- Keeps the foot of a lithium cell block from touching the metal case of a drone battery, and cushions it against vibration.
- Cell block: 300 x 143 mm with 9 mm corner radii, 27 kg, 104 V.
- It stands in a pocket of the aluminium base, 304.5 x 147.5 mm and 8 mm deep. From the pocket's rim upward, an aluminium wall surrounds the cells, with 147.6 mm between its long sides.
- The joint between base and wall lies at the rim, and the cells must be covered there too.
- Warm and dry inside the case; the cells end a flight about 23 K warmer.
- The block is lowered in from above.
- Annual quantity: 400.

The pocket leaves 2.25 mm beside the cells, and that sets the wall at 2 mm. The boot measures 304 x 147 mm outside and drops in with 0.25 mm to spare on each side.

It is a one-piece tray. A frame of strips would leave gaps at the corners, where a cell block is most likely to rub through to metal. The floor is 2 mm as well. The cells press it with only 265 N / 42,900 mm² = 6 kPa, so it doesn't creep thin.

The rim stands 14 mm high. That is 6 mm above the pocket, so it covers the joint between base and wall. Going higher would only take room from whatever holds the cells further up.

EPDM insulates and stays elastic at this temperature. The tray is pressed in a simple mould that parts at the rim, and the rubber flexes off the core.

The part in OpenSCAD (millimetres):

```openscad
// Cell boot. A rubber tray that keeps the cells off the metal of base and shell.

$fn = 96;

POCKET_R = 9;
CELLS = [300, 143, 341];
BOOT_T = 2;
BOOT_H = 14;

eps = 0.01;


module rounded_rectangle(size, radius) {
    offset(r = radius)
        square([size[0] - 2 * radius, size[1] - 2 * radius], center = true);
}


// A pocket that goes down from a level face at z and is open at the top.
module pocket(z, size, radius) {
    translate([0, 0, z - size[2]])
        linear_extrude(size[2] + eps)
            rounded_rectangle(size, radius);
}


difference() {
    linear_extrude(BOOT_H)
        rounded_rectangle([CELLS[0] + 2 * BOOT_T, CELLS[1] + 2 * BOOT_T], POCKET_R + BOOT_T);
    pocket(BOOT_H, [CELLS[0], CELLS[1], BOOT_H - BOOT_T], POCKET_R);
}
```
